On a kitchen mixer a lever drum tilts in front of a round branch, and the gap between them would show the nut that holds the valve. This ring closes the view. The datum is the branch's end face, outward positive.

- The branch is 48 mm outside, with an M38 x 1 female thread 13 mm deep. The nut's thread fills it from 6 mm below the face.
- The nut's hexagon, 34 mm over its corners, stands out to 6.3 mm.
- The drum tilts 25 degrees about a pivot at −6 mm and also turns. Its inside comes no nearer than 25.2 mm to that pivot, and its ribs no nearer than 11 mm to the face.
- The drum's boss needs an opening of at least 26 mm.
- No load but its own tightening. Splashes and cleaners; satin grey like the rest.
- Removable for service, with no tool marks in view.
- Yearly need: 30,000.

The drum's inside sweeps a sphere about the pivot, so the ring's dome is a sphere about the same point. Its 24.2 mm radius leaves 1 mm at every angle of tilt. The ring is 44 mm across and stands 8.3 mm out of the branch.

It screws into the branch's free thread, reaching 5.2 mm in and stopping 0.8 mm short of the nut. The 34.5 mm bore clears the hexagon by 0.25 mm all round, and a 1 mm lip covers the hexagon's end but leaves a 28 mm opening for the boss. A 36.6 mm neck behind the thread gives the tool room to run out and still leaves about 1 mm of wall.

Two 4 mm slots in the lip take a pin spanner; the drum hides them. The ring is turned from hollow CW617N brass bar, thread and bore first. The slots are milled, and the ring is brushed and plated.

CAD program (OpenSCAD, mm):

```openscad
// Cover ring.

$fn = 96;

BRANCH_L = 33;
CART_PIVOT = 30;
SEAT = -3;
PIVOT = SEAT + CART_PIVOT;
NUT_THREAD = 38;
NUT_CHAMFER = 0.7;
COVER_D = 44;
COVER_H = 8.3;
COVER_BALL_R = 24.2;
COVER_LIP = 1;
COVER_HOLE = 28;
// it screws into the branch, clear of the nut
COVER_BORE = 34.5;
COVER_IN = 5.2;
COVER_NECK_D = 36.6;
COVER_NECK_W = 1.5;
// two slots in its lip for a pin spanner, under the drum
COVER_SLOT_L = 33;
COVER_SLOT_W = 4;

eps = 0.01;
ball_z = PIVOT - BRANCH_L;
ball_steps = 8;

// arc of the ball, from the rim up to the top face
function ball() =
    let (
        a0 = acos(COVER_D / 2 / COVER_BALL_R),
        a1 = asin((COVER_H - ball_z) / COVER_BALL_R)
    )
    [for (i = [0 : ball_steps])
        let (a = a0 + (a1 - a0) * i / ball_steps)
        [COVER_BALL_R * cos(a), ball_z + COVER_BALL_R * sin(a)]];

module ring() {
    rotate_extrude()
        polygon(concat(
            [
                // thread
                [COVER_BORE / 2, -COVER_IN],
                [NUT_THREAD / 2 - NUT_CHAMFER, -COVER_IN],
                [NUT_THREAD / 2, -COVER_IN + NUT_CHAMFER],
                [NUT_THREAD / 2, -COVER_NECK_W],
                // neck
                [COVER_NECK_D / 2, -COVER_NECK_W],
                [COVER_NECK_D / 2, 0],
                [COVER_D / 2, 0]
            ],
            ball(),
            [
                // hole and bore
                [COVER_HOLE / 2, COVER_H],
                [COVER_HOLE / 2, COVER_H - COVER_LIP],
                [COVER_BORE / 2, COVER_H - COVER_LIP]
            ]
        ));
}

module slots() {
    translate([0, 0, COVER_H - COVER_LIP - eps])
        linear_extrude(COVER_LIP + 2 * eps)
            hull()
                for (side = [-1, 1])
                    translate([side * (COVER_SLOT_L - COVER_SLOT_W) / 2, 0])
                        circle(d = COVER_SLOT_W);
}

module cover() {
    difference() {
        ring();
        slots();
    }
}

cover();
```
